In a toy's gearbox this gear takes the drive from one shaft and passes it on to two: a crank for the legs and an upright shaft for the wheels.

Datum: a point on its fixed 2 mm steel pin, where the upright shaft's axis crosses it at a right angle. Lengths run along the pin.

- Input: acetal pinion, 10 teeth, module 0.5, shifted +0.25, 11.5 mm away, reaching from 5.1 to 8.7 mm. Reduction 3.6.
- Crank: acetal gear, 30 teeth, module 0.7, shifted -0.25, 14.7 mm away, from 9.3 to 12.1 mm. Reduction 2.5.
- Upright shaft: acetal mitre gear, 12 teeth, module 0.7, its cone's tip at the datum. Ratio 1.
- Housing bosses, 3.75 mm across, stand at -2.45 and 12.35 mm.
- 176 rpm, greased; the crank takes up to 70 mN m.
- 100,000 a year, at the lowest cost.

Three sets of teeth must turn as one, so they are moulded as one piece. That saves joints and keeps them in line. PA6 suits acetal mates: unlike plastics wear less on each other.

The ratios give 36 teeth for the wheel, 12 for the pinion and 12 for the bevel. The bevel comes first, nearest the datum, where its cone needs it. It runs straight into the wheel, which is 2.5 mm wide and backs its heel. The pinion follows, up to 12.3 mm. It is shifted +0.25, which thickens the feet of its few teeth, and the wheel -0.25, to suit its mate.

The crank's 70 mN m puts 6.7 N on the pinion's teeth: over 2.8 mm of width, about 11 MPa at a form factor of 0.3.

A slim boss runs from the bevel to -2.3 mm, so the gear is guided over 14.6 mm of pin and has 0.2 mm of end play. The bore is 2.1 mm, with a lead-in at both ends.

The part in FreeCAD (millimetres):

```python
"""Third gear."""

import math
import FreeCAD as App
import Part
from FreeCAD import Vector

DRAFT = 0.7  # degrees, on the slim boss
SLOPE = math.tan(math.radians(DRAFT))
MODULE, HEAVY, PRESSURE, SHIFT, BACKLASH = 0.5, 0.7, math.radians(20), 0.25, 0.16
WHEEL_TEETH = 36
LAST_TEETH = 12
BEVEL_TEETH = 12
PIN_BORE = 2.1
THIRD_SPAN = (-2.3, 12.3)
THIRD_WHEEL = (5.6, 8.1)
BEVEL_HEEL = HEAVY * BEVEL_TEETH / 2
BEVEL_TOE = 2.7
BEVEL_R = 4.7
Z = Vector(0, 0, 1)


def polar(radius, degrees):
    return radius * math.cos(math.radians(degrees)), radius * math.sin(math.radians(degrees))


def boss(tip, root, d):
    """A round with draft: d across at its tip, and wider at its root."""
    axis = root - tip
    return Part.makeCone(d / 2, d / 2 + SLOPE * axis.Length, axis.Length, tip, axis)


def turned(outline):
    """The outline (radius, height) turned about z."""
    points = [Vector(r, 0, z) for r, z in outline]
    return Part.Face(Part.makePolygon(points + points[:1])).revolve(Vector(0, 0, 0), Z, 360)


def half_tooth(teeth, module, shift, radius):
    """Half the angle of an involute tooth at that radius."""
    pitch, involute = teeth * module / 2, lambda a: math.tan(a) - a
    thick = module * (math.pi / 2 + 2 * shift * math.tan(PRESSURE) - BACKLASH / 2)
    return thick / (2 * pitch) + involute(PRESSURE) - involute(math.acos(min(pitch * math.cos(PRESSURE) / radius, 1)))


def spur(teeth, module, shift, span):
    """A ring of involute teeth between two heights, the first tooth on +x. A pinion's tips are cut back, to keep a land."""
    pitch = teeth * module / 2
    tip, root = pitch + module * ((0.9 if shift > 0 else 1) + shift), pitch - module * (1.15 - shift)
    start = pitch * math.cos(PRESSURE)  # the base circle, outside the root

    def at(radius, side, k):
        angle = 360 * k / teeth + side * math.degrees(half_tooth(teeth, module, shift, radius))
        return Vector(*polar(radius, angle), span[0])

    edges = []
    for k in range(teeth):
        middle = (start + tip) / 2
        edges += [
            Part.LineSegment(at(root, -1, k), at(start, -1, k)).toShape(),
            Part.Arc(at(start, -1, k), at(middle, -1, k), at(tip, -1, k)).toShape(),
            Part.LineSegment(at(tip, -1, k), at(tip, 1, k)).toShape(),
            Part.Arc(at(tip, 1, k), at(middle, 1, k), at(start, 1, k)).toShape(),
            Part.LineSegment(at(start, 1, k), at(root, 1, k)).toShape(),
            Part.LineSegment(at(root, 1, k), at(root, -1, (k + 1) % teeth)).toShape(),
        ]
    return Part.Face(Part.Wire(edges)).extrude(Z * (span[1] - span[0]))


def bevel(end):
    """Mitre teeth whose cones meet at the origin, carried on straight behind the heel up to end."""
    virtual, cone = BEVEL_TEETH * math.sqrt(2), BEVEL_HEEL * math.sqrt(2)
    steps = [(math.tan(math.pi / 4 + math.atan(HEAVY * h / cone)), math.degrees(half_tooth(virtual, HEAVY, 0, cone + HEAVY * h)) * math.sqrt(2) - 0.3) for h in (-1.15, -0.5, 0, 0.45, 0.95)]
    flanks = [(r, 360 * k / BEVEL_TEETH + side * a) for k in range(BEVEL_TEETH) for side in (-1, 1) for r, a in steps[::-side]]
    rings = []
    for z in (BEVEL_TOE, BEVEL_HEEL, end):
        points = [Vector(*polar(r * min(z, BEVEL_HEEL), a), z) for r, a in flanks]
        rings.append(Part.makePolygon(points + points[:1]))
    # The round's seam lies in a gap between two teeth
    limit = Part.makeCylinder(BEVEL_R, end + 1).rotated(Vector(0, 0, 0), Z, 180 / BEVEL_TEETH)
    return Part.makeLoft(rings, True, True).common(limit)


def bore_z(d, span):
    """A bore with a lead-in at both ends."""
    r, (a, b) = d / 2, span
    return turned([(0, a), (r + 0.12, a), (r, a + 0.3), (r, b - 0.3), (r + 0.12, b), (0, b)])


gear = spur(WHEEL_TEETH, MODULE, -SHIFT, THIRD_WHEEL).multiFuse([
    spur(LAST_TEETH, HEAVY, SHIFT, (THIRD_WHEEL[1], THIRD_SPAN[1])),
    bevel(THIRD_WHEEL[0]),
    boss(Vector(0, 0, THIRD_SPAN[0]), Vector(0, 0, BEVEL_TOE), 3.8),
])
gear = gear.cut(bore_z(PIN_BORE, THIRD_SPAN))

result = gear.removeSplitter()
Part.show(result)
```
